- Carries the motor that turns a robot arm on its base, and closes the grease-filled gear room above.
- Datum: the turning axis and the base's downward-facing seat. The motor lies at 0°.
- Base: Ø171 recess, Ø143 opening in the seat, six M5 threads on Ø160 at 40, 95, 150, 210, 265 and 320°.
- Motor, from below, 51 mm off centre: 60 mm square, pilot Ø50 × 2.5, four M5 screws on Ø70 at 45°, shaft 30 mm long.
- Its pinion has teeth from 4 to 17 mm above the seat, and a Ø25 collar below them.
- Cable tube on the turning axis: Ø40 spigot, Ø60 flange with its underside 9 mm below the seat, four M3 threads on Ø49 at 45°, 56 × 1.5 O-ring under the flange's rim.
- One M5 earth screw from below.
- Tangential force on the pinion's teeth: 262 N at the motor's peak.
- 400 a year.

The plate has to hold the gear distance and keep grease in. I turn it from a 6061-T6 disc, Ø170.92 for the Ø171 recess, and mill the motor's features.

It is 14 mm thick. The 30 mm shaft then ends 16 mm above the seat and supports 12 of the pinion's 13 mm of teeth. The motor's threads are 8 mm deep and blind, so no grease follows the screws.

A Ø35 bore takes a 25 × 35 × 6 lip seal for the pinion's collar. It leaves 3.3 mm of wall beside the tube's Ø60.4 recess. Under that recess a 5 mm web takes the tube's screws.

A groove 1.6 mm deep in the top face squeezes a 2 mm O-ring by a fifth. It ends at Ø151, inside the Ø160 screw circle, so the six screws stand on the dry side.

CAD program (FreeCAD, mm):

```python
"""Turn motor plate. Z runs up the turning axis from the base's mounting face; the seat is at z = 156."""

import math
import FreeCAD as App
import Part
from FreeCAD import Vector


def polar(r, angle, about=(0, 0)):
    return about[0] + r * math.cos(math.radians(angle)), about[1] + r * math.sin(math.radians(angle))


def bolt_circle(d, count, first=0, about=(0, 0)):
    return [polar(d / 2, first + 360 * k / count, about) for k in range(count)]


LEAD_IN = 0.5
PLAY = 0.04
CLEAR = {3: 3.4, 5: 5.5}
PITCH = {5: 0.8}
MOTOR_PILOT = 50
MOTOR_CIRCLE = 70
GEAR_MODULE = 1
GEAR_TEETH = 73
PINION_TEETH = 29
TURN_PLATE_Z = (142, 156)
TURN_MOTOR_AT = (GEAR_MODULE * (GEAR_TEETH + PINION_TEETH) / 2, 0)
TURN_PLATE_HOLES = [polar(80, a) for a in (40, 95, 150, 210, 265, 320)]
TUBE_FLANGE_Z = 147
TUBE_CIRCLE = bolt_circle(49, 4, 45)
BASE_EARTH = (-45, -40)


def spun(corners, at=(0, 0)):
    """A body of revolution about Z, from corners (radius, z)."""
    points = [Vector(at[0] + r, at[1], z) for r, z in corners]
    face = Part.Face(Part.makePolygon(points + points[:1]))
    return face.revolve(Vector(*at, 0), Vector(0, 0, 1), 360)


def drilled(at, d, depth):
    """A through hole from the underside, drilled 0.5 past its depth."""
    return Part.makeCylinder(d / 2, depth + 0.5, Vector(*at, TURN_PLATE_Z[0]))


def tapped(at, d, depth):
    """A tapped hole from the underside: a tap needs room under it."""
    z = TURN_PLATE_Z[0]
    r, core = d / 2, (d - PITCH[d]) / 2
    end = z + depth + 2 * PITCH[d]
    return spun([(0, z), (r, z), (r, z + depth), (core, z + depth), (core, end),
                 (0, end + core * math.tan(math.radians(20)))], at)


z0, z1 = TURN_PLATE_Z
edge = 0.3

# the outside and the bore of the turned piece, with a chamfer on each outer edge
r = (171 - 2 * PLAY) / 2
tube, flange = 40 / 2, 60.4 / 2
outside = [(r - edge, z0), (r, z0 + edge), (r, z1 - edge), (r - edge, z1)]
inside = [(tube + edge, z0), (tube, z0 + edge), (tube, TUBE_FLANGE_Z - edge), (tube + edge, TUBE_FLANGE_Z),
          (flange, TUBE_FLANGE_Z), (flange, z1 - edge), (flange + edge, z1)]
piece = spun(outside + inside[::-1])

# motor pilot
r = MOTOR_PILOT / 2
cuts = [spun([(0, z0), (r + LEAD_IN, z0), (r, z0 + LEAD_IN), (r, z0 + 3), (0, z0 + 3)], TURN_MOTOR_AT)]

# plate screws
cuts += [drilled(at, CLEAR[5], 14) for at in TURN_PLATE_HOLES]

# motor screws and earth screw
cuts += [tapped(at, 5, 8) for at in bolt_circle(MOTOR_CIRCLE, 4, 45, TURN_MOTOR_AT) + [BASE_EARTH]]

# tube screws
cuts += [drilled(at, CLEAR[3], TUBE_FLANGE_Z - z0) for at in TUBE_CIRCLE]

# seal bore
r = 35 / 2
cuts.append(spun([(0, z1 - 8), (r, z1 - 8), (r, z1 - LEAD_IN), (r + LEAD_IN, z1), (0, z1)], TURN_MOTOR_AT))

# pinion way
cuts.append(Part.makeCylinder(28 / 2, z1 - 8 - (z0 + 2.5), Vector(*TURN_MOTOR_AT, z0 + 2.5)))

# O-ring groove
r = 146 / 2
cuts.append(spun([(r, z1 - 1.6), (r + 2.5, z1 - 1.6), (r + 2.5, z1), (r, z1)]))

for body in cuts:
    piece = piece.cut(body)

result = piece.removeSplitter()
Part.show(result)
```
